The last motor of a welding robot sticks out of the back of the wrist and needs covering, close to the arc.

Take the wrist body's rear face as datum, with the motor's axis as centre. The face is 64 mm wide and 70 high, with 10 mm corners, and has M3 threads 29 mm above and below the centre. The motor stands out 28 mm: a 40 mm square for the first 7 mm, then a 32 mm round encoder, whose lead outlet reaches 25 mm from the centre on one side. Two plug connectors lie above and below the encoder and reach 23.5 mm from the centre; their leads need space at the sides.

The wrist tilts about a crosswise axis 30 mm in front of the datum. The fork behind leaves a radius of 75 mm from that axis, and 68 mm between its cheeks. Splash and dust must stay out. We need 300 a year.

The cap continues the wrist's outline, 64 × 70 mm, which leaves 2 mm to each cheek of the fork. It is hollowed from a block of 6061-T6, then rounded and drilled. A solid block gives a stiff, flat rim to seal on, and metal stands up to spatter that would mark plastic. The rim is bedded on liquid gasket, laid round the room inside the two screws.

The room inside is 30 mm deep, 2 mm more than the motor needs. With a 3 mm end wall the cap is 33 mm deep. Its end edges are rounded by 6 mm, so its furthest point swings at 70 mm from the tilt axis, against the 75 allowed.

The room is 56 mm wide, with 4 mm side walls, for the leads; it clears the encoder's outlet by 3 mm. In height it is 48 mm, just over the connectors. That leaves 11 mm of metal above and below, where the two M3 screws run. Their heads sit deep, 10 mm from the joint, so that short screws do.

The part in CadQuery (millimetres):

```python
"""Wrist cap."""

import cadquery as cq

CLEAR = {3: 3.4, 4: 4.5, 5: 5.5, 6: 6.6, 8: 9, 10: 11, 12: 13.5}
COUNTERBORE = {3: 6, 4: 8, 5: 10, 6: 11, 8: 15, 10: 18, 12: 20}
WRIST = (64, 70, 10)
WRIST_ROOM = (-27, 21, 24, 7)
CAP_DEEP, CAP_WALL, CAP_EDGE, CAP_BOLTS, CAP_SEAT = 33, 3, 6, [(0, -29), (0, 29)], 10

(wide, high, corner), (near, _, half, inside) = WRIST, WRIST_ROOM

room = (
    cq.Workplane("XY")
    .rect(2 * (1 - near), 2 * half)
    .extrude(CAP_DEEP - CAP_WALL)
    .edges("|Z")
    .fillet(inside)
)

result = (
    cq.Workplane("XY")
    .rect(wide, high)
    .extrude(CAP_DEEP)
    .edges("|Z")
    .fillet(corner)
    .faces(">Z")
    .edges()
    .fillet(CAP_EDGE)
    .cut(room)
    .faces(">Z")
    .workplane(origin=(0, 0, CAP_DEEP))
    .pushPoints(CAP_BOLTS)
    .cboreHole(CLEAR[3], COUNTERBORE[3], CAP_DEEP - CAP_SEAT)
)
```
